A 200 V servo motor takes its power cable through this shell, which holds four contacts and closes the port in the housing's flat top against oil splashes. Take the seat's centre as origin, x rearward, y across, z up. The port is 8.2 x 18.8 mm with 3 mm corners, centred at x = 2.9. M2.5 threads for the shell are at (0, ±13.5); those for the cable plug's own screws, at (-6, 14) and (6, -14), must stay reachable. Contacts of 1.2 mm stand at x = 2.5, y = -6, -2, 2 and 6, with 1.9 mm collars from z = 0.8 to 1.3, tails down to -3, and tips at 7.1, or 8.6 for the earth at y = -6. The plug must enter in one way only. The next receptacle begins at x = 11.4, and the yearly need is 30,000.

Live pins call for a flame-retardant plastic, so the shell is PBT-GF30 V0, moulded round its contacts. Their collars are locked in a 2.5 mm floor, which also seals them without potting.

Pins 4 mm apart leave 2.8 mm of surface between them. Below the floor the soldered tails would be the weak place, so 1 mm walls stand between them, 3.3 mm deep. A skirt lines the port, 0.1 mm clear all round, and lengthens the path from the tails to the metal; an oblong groove round it takes a 1 mm O-ring.

The shroud is 15.6 x 20 mm with 1.3 mm walls and rises to 9 mm, 0.4 above the earth pin. A full-height key on its rear wall stops a reversed plug before any pin touches. The foot is 34 mm wide and 2.6 thick. Its own two screws are countersunk so that the plug can lie over them, and two more holes let the plug's screws through to the housing, which spares the plastic their pull.

The model, in CadQuery:

```python
"""Power receptacle."""

import math
import cadquery as cq

DRAFT = 1
LEAD_IN = 0.3
CLEAR = {2: 2.4, 2.5: 2.9, 3: 3.4}
CAP_DRAFT = 0.7
SHROUD_L, SHROUD_R, SHROUD_WALL = 15.6, 3, 1.3
POWER_SHROUD_W = 20
KEY_RIB = (2.4, 1.4)
FLOOR_T, SKIRT_L, SKIRT_WALL, PORT_PLAY = 2.5, 2.1, 1, 0.2
EAR_Y, CSK_D = 13.5, 5.6
POWER_FOOT = (20.8, 34, 2.6)
POWER_TOP = 9
POWER_FOOT_X, POWER_TAB_X, POWER_TAB = -0.5, -9.3, (0.95, 12, 5)
POWER_PORT_X, POWER_PORT = 2.9, (8.2, 18.8, 3)  # length, width and corner radius of the port in the housing
POWER_PLUG_SCREWS = [(-6, 14), (6, -14)]
POWER_PINS = [(2.5, y) for y in (-6, -2, 2, 6)]  # earth, U, V, W, with 2.8 of creepage between them
BARRIER = (4.6, 1, 3.3)  # length, thickness and depth of the walls between their soldered tails
POWER_CONTACT = (1.2, 1.9, 3.8, 6.3)  # pin, collar, tail and top
EARTH_CONTACT = (*POWER_CONTACT[:3], POWER_CONTACT[3] + 1.5)  # it makes first and breaks last
COLLAR_Z, COLLAR_T = 0.8, 0.5  # moulded into the floor
PORT_CORD = 1


def rounded(length, width, corner):
    """A rectangle with rounded corners, or sharp ones if corner is 0."""
    outline = cq.Sketch().rect(length, width)
    return outline.vertices().fillet(corner) if corner else outline


def drafted(length, width, corner, high, taper, origin=(0, 0, 0)):
    """A rounded block that narrows by taper from its origin to high, up or down."""
    inset = abs(high) * math.tan(math.radians(taper))
    end = rounded(length - 2 * inset, width - 2 * inset, corner - inset if corner else 0)
    return (
        cq.Workplane("XY", origin=origin)
        .placeSketch(rounded(length, width, corner), end.moved(cq.Location(cq.Vector(0, 0, high))))
        .loft()
    )


def bore(outline):
    """The room inside a turned outline."""
    points = [(0, outline[0][1]), *[(d / 2, z) for d, z in outline], (0, outline[-1][1])]
    return cq.Workplane("XZ").polyline(points).close().revolve(360, (0, 0, 0), (0, 1, 0))


def power_port(over, high, taper):
    """A drafted block on the outline of the power port, grown by over."""
    length, width, corner = POWER_PORT
    return drafted(length + 2 * over, width + 2 * over, corner + over, high, taper, (POWER_PORT_X, 0, 0))


def groove_depth(cord):
    return 0.76 * cord


def contacts(pins, sizes):
    """The contacts of one receptacle, as they stand in its mould."""
    contact = bore(contact_outline(*sizes))
    return [contact.translate((x, y, COLLAR_Z)) for x, y in pins]


def plug_screw_hole(thread, high):
    """Lets a plug's screw through a foot to its thread in the housing."""
    return bore([(CLEAR[thread] - 0.1, 0), (CLEAR[thread], high - LEAD_IN), (CLEAR[thread] + 2 * LEAD_IN, high)])


def countersunk_hole(depth):
    """For an M2.5 countersunk screw, from z = 0 down."""
    return bore([(CSK_D, 0), (CLEAR[2.5], (CLEAR[2.5] - CSK_D) / 2), (CLEAR[2.5] - 0.1, -depth)])


def power_contacts():
    return contacts(POWER_PINS[:1], EARTH_CONTACT) + contacts(POWER_PINS[1:], POWER_CONTACT)


def contact_outline(pin, collar, tail, tip):
    """A pin with a collar, whose underside is at z = 0."""
    return [(pin - 0.3, -tail), (pin, 0.3 - tail), (pin, 0), (collar, 0), (collar, COLLAR_T), (pin, COLLAR_T), (pin, tip - 0.4), (pin - 0.5, tip)]


length, width, high = POWER_FOOT
pins = power_contacts()

# lines the port, with a wall between each two tails
skirt = power_port(-PORT_PLAY / 2, -SKIRT_L, 2).cut(power_port(-PORT_PLAY / 2 - SKIRT_WALL, -SKIRT_L, -DRAFT))
barriers = [
    drafted(*BARRIER[:2], 0, -BARRIER[2], CAP_DRAFT, (a[0], (a[1] + b[1]) / 2, 0))
    for a, b in zip(POWER_PINS, POWER_PINS[1:])
]

# for the O-ring
groove = power_port(0.4 + 1.4 * PORT_CORD, groove_depth(PORT_CORD), 3).cut(
    power_port(0.4, groove_depth(PORT_CORD), -3)
)
screw_hole, plug_hole = countersunk_hole(high), plug_screw_hole(2.5, high)

foot = (
    cq.Workplane("XY", origin=(POWER_FOOT_X, 0, 0))
    .placeSketch(rounded(length, width, 4))
    .extrude(high, taper=DRAFT)
)
shroud = (
    cq.Workplane("XY", origin=(0, 0, high))
    .placeSketch(rounded(SHROUD_L, POWER_SHROUD_W, SHROUD_R))
    .extrude(POWER_TOP - high, taper=CAP_DRAFT)
)
tab = (
    cq.Workplane("XY", origin=(POWER_TAB_X, 0, high))
    .rect(*POWER_TAB[:2])
    .extrude(POWER_TAB[2] - high, taper=CAP_DRAFT)
)
part = foot.union(shroud).faces(">Z").edges().fillet(0.3).union(tab)

cavity = drafted(
    SHROUD_L - 2 * SHROUD_WALL,
    POWER_SHROUD_W - 2 * SHROUD_WALL,
    SHROUD_R - SHROUD_WALL,
    FLOOR_T - POWER_TOP,
    CAP_DRAFT,
    (0, 0, POWER_TOP),
)
# full-height key on the rear wall
key = drafted(*KEY_RIB, 0, FLOOR_T - POWER_TOP, -CAP_DRAFT, (SHROUD_L / 2 - SHROUD_WALL, 0, POWER_TOP))
part = part.cut(cavity.cut(key))

# the roots of the walls, in the cavity and then around the shroud and the tab
part = part.edges().filter(lambda e: abs(e.Center().z - FLOOR_T) < 0.01).fillet(0.4)
part = part.edges(
    cq.selectors.BoxSelector(
        (POWER_TAB_X - 0.7, -POWER_SHROUD_W / 2 - 0.2, high - 0.05),
        (SHROUD_L / 2 + 0.2, POWER_SHROUD_W / 2 + 0.2, high + 0.05),
        boundingbox=True,
    )
).fillet(0.25)

part = part.union(skirt)
for barrier in barriers:
    part = part.union(barrier)
part = part.cut(groove)
for pin in pins:
    part = part.cut(pin)
for y in (-EAR_Y, EAR_Y):
    part = part.cut(screw_hole.translate((0, y, high)))
for x, y in POWER_PLUG_SCREWS:
    part = part.cut(plug_hole.translate((x, y, 0)))

result = part
```
